The rear end of a servo motor needs a lid that keeps jets of water off the encoder and lets its cable out. From the bracket's rear face, a rim 51 mm across stands 2 mm back, and electronics inside 48 mm reach 18.9. The 1 mm gasket is to be squeezed to 0.8. Seen from behind, with x to the right and y up from the axis, the bracket has M2.5 threads at (25.4, -15.4) and M3 screw heads, 5.5 mm across and 3 high, at (26.3, 16.7), each with its quarter turns.

The 6.2 mm cable leaves forward and upward at 45°, 34.7 mm above the axis and 11 mm back. A clamp plate, 25.6 x 12.8 mm, holds it with two 2.2 mm tapping screws 20.4 mm apart, and presses the 17 x 10.6 mm flange of a rubber grommet onto the lid round the cable; behind the plate sits a crimped ring, 3 mm long, with ears 13 mm across. Elsewhere keep within 60 mm square, and leave 7 mm screw heads reachable 35 mm out on the diagonals. 100,000 a year.

A box with bosses, a cable outlet and 100,000 a year is an injection moulding; I use black PBT-GF30 with 2 mm walls, parted at the mouth.

The corners are cut back 20 mm from the centre planes, so a key passes to the mounting screws. Pockets open to the outside clear the bracket's screw heads, and 1.4 mm walls keep them apart from the sealed room. Four M2.5 screws go in from behind down 5.2 mm counterbores. They draw 0.8 mm feet onto the bracket, so the gasket gets its 20% squeeze however hard they are tightened.

The outlet is a hump 26 mm wide with a 45° front for the clamp plate. A hollow 15 mm wide behind it takes the crimped ring, whose 13 mm ears can't turn right round there. Its mouth is 8.5 mm high on the slope, which leaves the grommet's flange about 1 mm to seal on all round. The cores pass into the cover through a 9.4 x 5.8 mm hole, formed by the one side pin. The clamp screws' slanted 1.8 mm pilots are drilled in a jig, which saves another slide.

The part in CadQuery (millimetres):

```python
"""Encoder cover. Its mouth is z = 0, 0.8 behind the bracket's rear face; +Z points to the rear and +Y up."""

from math import cos, radians, sin, tan
import cadquery as cq

SIDE, LENGTH = 60, 98.5
FLANGE_T = 6.5
CASE_SCREW = (26.3, 16.7)
MOULD_DRAFT = 0.7
METRIC = {2.5: (0.45, 2.05, 2.9), 3: (0.5, 2.5, 3.4), 5: (0.8, 4.2, 5.5)}
TAPPING_PILOT = 1.8
BODY_L, RELIEF_AT, RELIEF_R, EDGE_R = 66, 20, 7, 2.5
BRACKET_T = 4.5
GASKET_GAP = 0.8
COVER_FOOT_D = 4.7
WALL, COVER_EDGE, NOTCH_W, NOTCH_H, NOTCH_WALL = 2, 1, 6.8, 4.2, 1.4
NOTCH_CORE, NOTCH_CORE_D = (25.9, 16), 4.8
COVER_SCREW, COVER_BORE, COVER_BOSS_D, COVER_SEAT = (25.4, -15.4), 5.2, 8.2, 3.2
HUMP_W, HUMP_SLOPE, HUMP_REAR, HUMP_TOP = 26, 45, 35.5, 39.5
Z_OUTLET, OUTLET_Y = 88, 34.7
CLAMP_SCREW_PITCH = 20.4
CLAMP_PILOT_L = 7.5
HOLLOW_W, HOLLOW_H, CORE_HOLE, CORE_HOLE_L = 15, 6, 5.8, 9.4  # inside the hump
Z_BRACKET = FLANGE_T + BODY_L
Z_COVER = Z_BRACKET + BRACKET_T + GASKET_GAP
COVER_L = LENGTH - Z_COVER


def pinwheel(x, y):
    """A point and its three quarter turns about the axis."""
    return [(x, y), (-y, x), (-x, -y), (y, -x)]


CASE_SCREWS, COVER_SCREWS = pinwheel(*CASE_SCREW), pinwheel(*COVER_SCREW)
OUTLET = cq.Plane(
    origin=(0, OUTLET_Y, Z_OUTLET - Z_COVER),
    xDir=(-1, 0, 0),
    normal=(0, cos(radians(HUMP_SLOPE)), -sin(radians(HUMP_SLOPE))),
)


def turned(outline):
    """A solid of revolution about Z from (radius, z) corners."""
    return cq.Workplane("XZ").polyline(outline).close().revolve(360, (0, 0, 0), (0, 1, 0))


def drilled_hole(d, depth):
    """A blind hole into -Z, with the drill's point."""
    return turned([(0, 0), (d / 2, 0), (d / 2, -depth), (0, -depth - 0.3 * d)])


def case_section(inset=0):
    """The square with relieved corners that body, bracket and cover share."""
    side, relief = SIDE - 2 * inset, SIDE - 2 * RELIEF_AT
    near = RELIEF_AT - inset + 1
    return (
        cq.Sketch()
        .rect(side, side)
        .rarray(side, side, 2, 2)
        .rect(relief, relief, mode="s")
        .reset()
        .vertices(cq.selectors.BoxSelector((-near, -near, -1), (near, near, 1)))
        .fillet(RELIEF_R + inset)
        .reset()
        .vertices(">X or <X or >Y or <Y")
        .fillet(EDGE_R - inset)
        .reset()
    )


def cover_room():
    """The inside of the cover, between its screw bosses."""
    mouth = (
        case_section(WALL)
        .push(COVER_SCREWS)
        .circle(COVER_BOSS_D / 2, mode="s")
        .reset()
        .push(CASE_SCREWS)
        .circle(NOTCH_W / 2 + NOTCH_WALL, mode="s")
        .reset()
        .clean()
    )
    return cq.Workplane().placeSketch(mouth).extrude(COVER_L - WALL, taper=MOULD_DRAFT)


def cover_notches(run=12):
    """Room for the heads of the bracket's screws, and a blind core behind each."""
    notches = (
        cq.Workplane()
        .pushPoints(pinwheel(*NOTCH_CORE))
        .circle(NOTCH_CORE_D / 2)
        .extrude(COVER_L - WALL, taper=MOULD_DRAFT)
    )
    # Round-ended slot from the screw out through the nearest corner
    slot = (
        cq.Workplane("XY", origin=(*CASE_SCREW, 0))
        .transformed(rotate=(0, 0, 45))
        .center(run / 2, 0)
        .slot2D(run + NOTCH_W, NOTCH_W)
        .extrude(NOTCH_H, taper=MOULD_DRAFT)
    )
    for angle in (0, 90, 180, 270):
        notches = notches.union(slot.rotate((0, 0, 0), (0, 0, 1), angle))
    return notches


def on_slope(y):
    """(y, z) on the hump's sloping front."""
    return y, Z_OUTLET - Z_COVER + (y - OUTLET_Y) * tan(radians(90 - HUMP_SLOPE))


def hump_slice(profile, width):
    """A (y, z) profile across the hump, whose sides have draft."""
    return (
        cq.Workplane("XY", origin=(0, OUTLET_Y, 0))
        .rect(width, SIDE / 3)
        .extrude(COVER_L, taper=MOULD_DRAFT)
        .intersect(cq.Workplane("YZ").polyline(profile).close().extrude(width, both=True))
    )


def hump_hollow():
    low, high, end = OUTLET_Y - HOLLOW_H / 2, OUTLET_Y + HOLLOW_H / 2, COVER_L - WALL
    return hump_slice([(low - 0.2, 0), (low + 0.1, end), (HUMP_REAR - 1, end), (high - 0.1, on_slope(high)[1] + 1), (high + 0.1, 0)], HOLLOW_W)


def core_hole():
    """The cores' way from the hump's hollow into the cover."""
    return (
        cq.Workplane("XZ", origin=(0, OUTLET_Y, Z_OUTLET - Z_COVER))
        .slot2D(CORE_HOLE_L, CORE_HOLE)
        .extrude(OUTLET_Y - SIDE / 2 + WALL + 1, taper=MOULD_DRAFT)
    )


top, foot = SIDE / 2, SIDE / 2 - WALL / 2
hump = hump_slice([(foot, 0), (top + 0.02, 0), on_slope(top + 0.12), on_slope(HUMP_TOP), (HUMP_REAR, COVER_L), (foot - 1, COVER_L)], HUMP_W)
cover = (
    cq.Workplane()
    .placeSketch(case_section())
    .extrude(COVER_L, taper=MOULD_DRAFT)
    .faces(">Z")
    .edges()
    .fillet(COVER_EDGE)
    .union(hump)
    .cut(cover_room())
    .cut(cover_notches())
    .cut(hump_hollow())
    .cut(core_hole())
)

# the pilots of the clamp's screws are drilled instead of moulded
pilot = drilled_hole(TAPPING_PILOT, CLAMP_PILOT_L).val()
cover = cover.cut(
    cq.Workplane(OUTLET)
    .rarray(CLAMP_SCREW_PITCH, 1, 2, 1)
    .eachpoint(lambda loc: pilot.moved(loc), True)
)

# Feet and deep counterbores for the cover's own screws
cover = cover.union(
    cq.Workplane().pushPoints(COVER_SCREWS).circle(COVER_FOOT_D / 2).extrude(-GASKET_GAP)
)
lean = tan(radians(MOULD_DRAFT)) * (COVER_L - COVER_SEAT)
clear, sunk = METRIC[2.5][2] / 2, COVER_BORE / 2
bore = turned([(0, -GASKET_GAP), (clear, -GASKET_GAP), (clear - 0.05, COVER_SEAT), (sunk - lean / 2, COVER_SEAT), (sunk + lean / 2, COVER_L), (0, COVER_L)])
for x, y in COVER_SCREWS:
    cover = cover.cut(bore.translate((x, y, 0)))

result = cover
```
